Close off the knee drive of a child's powered leg brace, so that fingers and clothing stay out. The cover is what the child and parents see and touch.

Heights are from the housing's rim, and places from the knee's axis.

- Rim: an egg shape of 80 mm radius about the axis and 32 mm radius about a point 140 mm below it, with flanks of 330 mm radius.
- Inside: the motor is 55 mm in diameter and 66.5 mm high. Screw heads within 20 mm of the axis reach 75.8 mm. Cables over the circuit board, 75 to 90 mm below the axis, reach 50 mm.
- Three 9.5 mm posts stand 50 mm from the axis, cut to whatever length suits. Two 4 mm pins stand just inside the rim near the narrow end.
- Outside: at most 90 mm high, or it nears the frame's column.
- 200 a year, without injection moulds.

I form this from ABS sheet under vacuum, since 200 a year needs only a simple form. That process wants one open side, walls that draw in, and no undercuts.

The rim follows the housing's egg, 252 by 160 mm, and is trimmed to leave a 0.2 mm seam. From there the wall leans in all the way, from 80 mm radius at the head to 58 mm at the flat face, so the shell lifts off its form. The tail draws in furthest, because only the board and cables lie under it.

The highest screw heads stand at 75.8 mm. With a 2 mm wall, a face at 79 mm leaves 1.2 mm over them. A ring bead of 1.5 mm on the face brings the total to 80.5 mm, inside the 90 mm allowed.

There are no holes in the shell. The posts are glued under its face, so no screw shows outside, and the two pins steady the tail from within. The bead is hollow underneath, so I keep it inside the posts, which begin 45.2 mm from the axis: at 38 mm radius, its hollow ends at 42 mm. At 47 mm radius the hollow would lie over the posts. Only about two fifths of each post's end would meet the flat face, and the rest would stand up to 1.5 mm clear, which solvent cement won't bridge. With the smaller ring each post's whole end meets the flat face, and solvent cement joins ABS posts to it.

The model, in CadQuery:

```python
"""Knee cover."""

from math import asin, cos, radians, sin, sqrt
import cadquery as cq

SEAM = 0.2  # under the trimmed rim of a formed cover
KNEE_EGG = (80, 32, 140)
EGG_SIDE_R = 330
COVER_H = 79
COVER_WALL = 2
KNEE_FACE_R = 58
COVER_TAIL_IN = 42
KNEE_RING_R = 38  # the bead's hollow underside stays clear of the posts
BEAD_W = 10
BEAD_H = 1.5
COVER_TRIM = 5


def egg_side(head, tail, length):
    """The centre of an egg outline's flank on the +X side."""
    y = ((EGG_SIDE_R - tail) ** 2 - (EGG_SIDE_R - head) ** 2 - length**2) / (2 * length)
    return cq.Vector(-sqrt((EGG_SIDE_R - head) ** 2 - y * y), y, 0)


def egg(head, tail, length, z=0):
    """Four tangent arcs: the head about the origin, the tail below it, and two flanks."""
    centre = egg_side(head, tail, length)
    high = (centre * -1).normalized()
    low = (cq.Vector(0, -length, 0) - centre).normalized()
    a, b, c = (
        (p.x, p.y)
        for p in (centre + way * EGG_SIDE_R for way in (high, (high + low).normalized(), low))
    )
    other = lambda p: (-p[0], p[1])
    return (
        cq.Workplane("XY", origin=(0, 0, z))
        .moveTo(*a)
        .threePointArc((0, head), other(a))
        .threePointArc(other(b), other(c))
        .threePointArc((0, -length - tail), c)
        .threePointArc(b, a)
        .close()
        .val()
    )


def cover_body(shape, face_r, ring_r, wall):
    """A cover's outer body, or the room in it: egg outlines that draw in from the rim to a flat face with a ring bead."""
    head, tail, length = shape

    def skin(z):
        """Head radius, tail radius and the tail's reach at a height."""
        rise = min(z / COVER_H, 1)
        inward = 0.2 * rise + 0.8 * (1 - cos(asin(max(rise, 0) ** 1.05))) ** 1.5
        return (
            head - inward * (head - face_r),
            tail - inward * 12,
            length + tail - inward * 12 - max(inward, 0) ** 1.5 * COVER_TAIL_IN,
        )

    height, sections = COVER_H - wall, []
    for z in [-COVER_TRIM] + [height * sin(radians(angle)) ** 0.95 for angle in range(10, 91, 10)]:
        a, b, reach = (
            min(skin(z + wall * sin(radians(t)))[k] - wall * cos(radians(t)) for t in range(0, 91, 5))
            for k in range(3)
        )
        sections.append(egg(a, b, reach - b, z))
    half = BEAD_W / 2 - wall / 2
    bead = (
        cq.Workplane("XZ")
        .moveTo(ring_r - half, height)
        .threePointArc((ring_r, height + BEAD_H), (ring_r + half, height))
        .lineTo(ring_r, height - 1)
        .close()
        .revolve(360, (0, 0, 0), (0, 1, 0))
    )
    return cq.Workplane(obj=cq.Solid.makeLoft(sections)).union(bead)


def drive_cover(*sizes):
    below = cq.Workplane("XY", origin=(0, 0, SEAM - 20)).box(500, 500, 20, centered=(True, True, False))
    return cover_body(*sizes, 0).cut(cover_body(*sizes, COVER_WALL)).cut(below)


result = drive_cover(KNEE_EGG, KNEE_FACE_R, KNEE_RING_R)
```
